Twelve of these coils make the winding of a servo motor, so 36,000 a year. Each needs 31 turns and carries 7.2 A continuously, 10.5 A at standstill, at up to 120 °C.

Take the motor's axis and the front of the iron stack as datum, with the tooth's middle line as reference. The tooth is 11.5 mm wide and 100.1 long, with 0.25 mm of liner on its flanks. At both ends the wire passes over caps 5 mm high with edges rounded to 2 mm. Radially it has from 40.7 to 56.6 mm, the outer 0.25 taken by liner. Beside each liner 4.5 mm is free. The wire is laid through a slot mouth 3.4 mm wide.

Both ends go to the rear, through 1.7 mm holes in a board whose faces lie at 111.6 and 113.6 mm. The holes are at radial 57.05, 6.7 to one side, and radial 41.65, 9.5 to the other.

The coil should fill its window with as much copper as a needle can lay through a 3.4 mm mouth. A single enamelled copper wire of 1.3 mm, 1.38 over its enamel, does both. Its 1.33 mm² carries 5.4 A/mm² continuously and 7.9 at standstill.

At a pitch of 1.4 mm, eleven rows take 15.4 mm of the radial room, and three layers reach 4.2 mm out from the liner. A full fourth layer would need 5.6 and hit the next coil's side.

The wire winds inward, outward and inward again. It changes row at the rear and layer at the front, so the crossings don't pile up. Over the caps the outermost layer stands 9.2 mm out of the stack, 2.3 short of the board. The start steps outward to its hole, clear of the layers above it; the finish runs straight. Both stand 1.2 mm out of the board for soldering.

The part in build123d (millimetres):

```python
"""Tooth coil."""

from build123d import *

STACK_X, LAMINATIONS, LAMINATION_T = 86, 286, 0.35  # names in _X are measured from the motor's mounting face toward the rear; the stack's front lies at 86
STACK_L = LAMINATIONS * LAMINATION_T
STACK_END_X = STACK_X + STACK_L
TOOTH_W = 11.5
TOOTH_ROOT = 56.6
LINER_T = 0.25
WIRE_OD = 1.38
WIRE_PITCH = 1.4
COIL_ROWS = 11
COIL_JOG_R = 2  # the start steps outward, clear of the layers above it
BOBBIN_CAP_H = 5
BOBBIN_CAP_R = 2
BOBBIN_OUTER_H = 11.5
LINK_BOARD_X = STACK_END_X + BOBBIN_OUTER_H
LINK_BOARD_T = 2
COIL_TAIL = 1.2


def wire_place(row, layer, side):
    """On the tooth on the X axis; rows count inward from the slot's floor, layers outward from the flank."""
    return TOOTH_ROOT - LINER_T - (row + 0.5) * WIRE_PITCH, side * (TOOTH_W / 2 + LINER_T + (layer + 0.5) * WIRE_PITCH)


ROW_STEPS = [row + step for row in range(COIL_ROWS - 1) for step in (0, 1)]
COIL_PASSES = [(0, 0), *((row, layer) for layer, way in enumerate((1, -1, 1)) for row in ROW_STEPS[::way]), (COIL_ROWS - 1, 2)]
COIL_ENDS = [wire_place(-1, 0, -1), wire_place(*COIL_PASSES[-1], 1)]  # start and finish


def coil_path():
    """The wire's corners from start to finish, and the radius of each bend; the stack stands on z = 0."""
    tail, jog = LINK_BOARD_X + LINK_BOARD_T + COIL_TAIL - STACK_X, STACK_L + BOBBIN_CAP_H - BOBBIN_CAP_R
    corners, radii = [(*COIL_ENDS[0], tail), (*COIL_ENDS[0], jog + WIRE_PITCH), (*wire_place(0, 0, -1), jog)], [COIL_JOG_R] * 2
    for k, (here, there) in enumerate(zip(COIL_PASSES, COIL_PASSES[1:])):
        side = 1 if k % 2 else -1
        rise = BOBBIN_CAP_H + (max(here[1], there[1]) + 0.5) * WIRE_PITCH
        z = STACK_L + rise if side > 0 else -rise
        corners += [(*wire_place(*here, side), z), (*wire_place(*there, -side), z)]
        radii += [BOBBIN_CAP_R + LINER_T + (layer + 0.5) * WIRE_PITCH for _, layer in (here, there)]
    return [*corners, (*COIL_ENDS[1], tail)], radii


corners, radii = coil_path()
with BuildPart() as coil:
    with BuildLine():
        FilletPolyline(*corners, radius=radii)
    with BuildSketch(Plane.XY.offset(corners[0][2])):
        with Locations(COIL_ENDS[0]):
            Circle(WIRE_OD / 2)
    sweep()

result = coil.part
```
